Holds a track gearmotor on the floor of a robot's hull, so that its pinion meshes truly.

- Datum: the gearhead's front face, on its shaft axis.
- Gearhead: 42 mm in diameter, 25 mm pilot standing out 2 mm, four M4 threads 8 mm deep on a 35 mm circle at 45 degrees.
- The pinion starts 5 mm in front of the face. The gear it drives sweeps across the screws at that same distance.
- Floor: 27.5 mm below the axis. Two 3 mm dowels stand 14 mm either side of the axis, 4 mm behind the face. Two M4 screws come up through the floor at the same width, 13 mm behind the face.
- The next motor's surface is 22 mm from the axis, to one side.
- Load: 2 N m and 180 N at the pinion.
- 400 a year.

It is an angle: an upright plate in front of the gearhead and a foot running back beneath it, where there is room.

The plate is 4 mm thick, which leaves 1 mm to the pinion and the passing gear. For the same reason the four motor screws are countersunk flush. A 25 mm bore takes the pilot. Both plate and foot are 42 mm wide, 1 mm clear of the next motor.

The foot reaches 20 mm back and is 6 mm thick. That fills the 6.5 mm under the gearhead but for 0.5, and gives the M4 threads their depth. Two holes of 3.03 mm slide over the dowels, which set the gear centres; the screws only clamp.

I mill it from 6061. Bore, face and foot have to be square to each other for the teeth to bear across their width, and a bent sheet angle would need machining afterwards to give that.

The part in CadQuery (millimetres):

```python
"""Track bracket. The gearhead's face lies on z = 0, its shaft on the Z axis."""

import cadquery as cq

SLIP = 0.03  # added to a hole that slides over a dowel
CLEAR = {3: 3.4, 4: 4.5, 5: 5.5, 6: 6.6}  # clearance holes, ISO 273
SUNK_HEAD = 2.24  # head of an ISO 10642 screw, in diameters

BAY_FLOOR = -23.5
GEAR_W = 8
MOTOR_Y = 4
BRACKET_T, FOOT_L, FOOT_SCREW_Z, FOOT_DOWEL_Z = 4, 20, -13, -4
PINION_Z = BRACKET_T + 1  # from a gearhead's face
TRACK_MOTOR = dict(gearhead=(42, 39), motor=(42, 31), brake=(32, 14), shaft=(8, 13), pinion=(PINION_Z, GEAR_W), outlet=-50, pilot=25, pcd=35, screw=4, feet=14)
DOWEL_D = 3
DOWEL_SLIP_D = DOWEL_D + SLIP  # slides over an ISO 2338 m6 dowel that is pressed into the hull

motor = TRACK_MOTOR
half, floor = motor["gearhead"][0] / 2, BAY_FLOOR - MOTOR_Y

plate = (
    cq.Workplane("XY", origin=(0, floor, 0))
    .box(2 * half, half - floor, BRACKET_T, centered=(True, False, False))
    .edges("|Z and >Y")
    .fillet(4)
    .faces(">Z")
    .workplane(origin=(0, 0, 0))
    .hole(motor["pilot"])
    .polarArray(motor["pcd"] / 2, 45, 360, 4)
    .cskHole(CLEAR[motor["screw"]], SUNK_HEAD * motor["screw"], 90)
)

foot = (
    cq.Workplane("XZ", origin=(0, floor, 0))
    .moveTo(0, -FOOT_L / 2)
    .rect(2 * half, FOOT_L)
    .pushPoints([(motor["feet"], FOOT_SCREW_Z), (-motor["feet"], FOOT_SCREW_Z)])
    .circle(4 / 2)
    .pushPoints([(motor["feet"], FOOT_DOWEL_Z), (-motor["feet"], FOOT_DOWEL_Z)])
    .circle(DOWEL_SLIP_D / 2)
    .extrude(floor + half + 0.5)
)

result = plate.union(foot)
```
